An engine's silencer lies close under a plastic hood, which must stay below 80 °C. Keep the heat off it.

- Datum: the silencer's axis, horizontal, and the middle of its length.
- Silencer: 110 mm across, 270 mm long, several hundred degrees hot.
- It has four pads with M8 threads, their faces 67 mm from the axis: two on top and two on the outboard side, each 90 mm either way from the middle.
- Hood: its flank stands about 104 mm outboard of the axis and reaches about 325 mm below it; its roof lies about 145 mm above.
- The engine fires at 65 Hz at working speed, and the part must not ring with it.
- Fitted and removed from above, with the silencer in place.
- 200 a year.

Painted steel would burn and rust at this heat, so the shield is 1.52 mm stainless 304, laser-cut with one large bend of 49 mm inside radius and a small one of 3 mm. It stands 12 mm or more from the silencer, the height of the pads, with air on both sides.

The top reaches 70 mm past the axis on the engine's side and ends in a lip turned down by 45 mm. A flat top of 40 mm would stop 15 mm short of the silencer's own side, and from about 20 mm past the axis toward the engine the roof would see hot skin. The lip hides most of that skin and still passes the silencer, by 10 mm, on the way up and outward. From about 120 mm past the axis the roof still sees some skin below the lip, so its temperature is to be tested too. The skirt goes down to 82 mm below the axis, 27 mm lower than the silencer, so the flank sees hot skin only from lower down; its temperature is to be tested. The underside, and the engine side below the lip, stay open, which lets the part come off upward and outward.

Two screws hold the top and two hold the skirt. With the top pair alone, the skirt would be a free flap that could ring at the firing rate. The top with its lip is a flap too: reckoned as a strip, its lowest note lies between about 80 Hz, if the top screws only pin it, and 115 Hz, if they clamp it. That is not far above 65 Hz, so the first one is to be tapped and measured in place; under 90 Hz, the lip must be cut to 30 mm, which lifts the note by about a fifth. The holes are 9.5 mm for M8: over 180 mm, 300 K of heating moves them by about 0.9 mm, and the bend adds its own error.

The part in build123d (millimetres):

```python
"""Heat shield. Stands between the silencer and the plastic hood, with air on both sides. Its skirt reaches below the silencer, and its lip hides most of the silencer's engine side from the roof.
The origin is on the underside of the flat top, 67 mm above the silencer's axis and at the middle of its length; y runs along the axis, z up and -x outboard."""

from math import atan2, cos, tan
from build123d import *

T2 = 1.52
SILENCER_R = 55
SILENCER_LENGTH = 270
SHIELD_GAP = 12
SHIELD_BOLTS = 180
SHIELD_SKIRT, SHIELD_HOLE = 100, 9.5  # the holes have more play, as they lie either side of a bend
SHIELD_TOP, SHIELD_LIP, LIP_BEND = 70, 45, 3  # from the silencer's axis to the lip's outside; the lip's depth from the top's outside; its inside radius


def outline(points, inset=0):
    """A face through (x, y) or (x, y, corner radius), counter-clockwise; inset moves all its edges inward."""
    tips = [Vector(p[0], p[1]) for p in points]
    edges, ends = [], []
    for k, tip in enumerate(tips):
        a, b = (tip - tips[k - 1]).normalized(), (tips[(k + 1) % len(tips)] - tip).normalized()
        turn = atan2(a.cross(b).Z, a.dot(b))
        inward = Vector(-a.Y - b.Y, a.X + b.X).normalized()
        tip += inward * (inset / cos(turn / 2))
        way = 1 if turn > 0 else -1
        r = max(points[k][2] - way * inset, 0) if len(points[k]) > 2 else 0
        back = r * tan(abs(turn) / 2)
        ends.append((tip - a * back, tip + b * back))
        if back > 1e-6:
            edges.append(Edge.make_three_point_arc(ends[-1][0], tip + inward * (way * r * (1 / cos(turn / 2) - 1)), ends[-1][1]))
    edges += [Edge.make_line(ends[k - 1][1], ends[k][0]) for k in range(len(ends)) if (ends[k - 1][1] - ends[k][0]).length > 1e-6]
    face = Face(Wire(edges))
    return face if face.normal_at().Z > 0 else -face


def pull(plane, points, depth, mode=Mode.ADD):
    """Extrudes an outline from a plane."""
    extrude(plane * outline(points), depth, dir=plane.z_dir, mode=mode)


def bores(places, d, depth, plane=Plane.XY):
    """Flat-bottomed holes from a plane, against its normal."""
    add([Solid.make_cylinder(d / 2, depth, Plane(plane.from_local_coords(p), z_dir=-plane.z_dir)) for p in places], mode=Mode.SUBTRACT)


def fold(plane, a, b, angle, radius, t):
    """Bends the sheet that lies on the plane about its edge a to b, which has the sheet on its left; a positive angle folds up.
    Gives the flange's plane: its origin at b, x back along the edge, y away from the bend."""
    a, b, up = plane.from_local_coords(a), plane.from_local_coords(b), plane.z_dir
    axis = Axis(a + up * (t + radius if angle > 0 else -radius), a - b if angle > 0 else b - a)
    add(Solid.revolve(Face(Wire.make_polygon([a, b, b + up * t, a + up * t])), abs(angle), axis))
    return Plane(axis.position + (b - axis.position).rotate(Axis((0, 0, 0), axis.direction), abs(angle)), a - b, up.rotate(Axis((0, 0, 0), axis.direction), abs(angle)))


SHIELD_SEATS = [Pos(0, s * SHIELD_BOLTS / 2, -SILENCER_R - SHIELD_GAP) * Rot(0, angle, 0) * Pos(0, 0, SILENCER_R + SHIELD_GAP) for angle in (0, -90) for s in (1, -1)]  # on top and in the skirt

half, flat, bend = SILENCER_LENGTH / 2, 18, SHIELD_TOP - LIP_BEND - T2
with BuildPart() as shield:
    pull(Plane.XY, [(-flat, -half), (bend, -half), (bend, half), (-flat, half)], T2)
    lip = fold(Plane.XY, (bend, -half), (bend, half), -90, LIP_BEND, T2)
    drop = SHIELD_LIP - LIP_BEND - T2
    pull(lip, [(0, 0), (2 * half, 0), (2 * half, drop, 10), (0, drop, 10)], T2)
    side = fold(Plane.XY, (-flat, half), (-flat, -half), -90, SILENCER_R + SHIELD_GAP - flat, T2)
    pull(side, [(0, 0), (2 * half, 0), (2 * half, SHIELD_SKIRT, 10), (0, SHIELD_SKIRT, 10)], T2)
    for seat in SHIELD_SEATS:
        bores([(0, 0)], SHIELD_HOLE, T2, Plane(seat).offset(T2))

result = shield.part
```
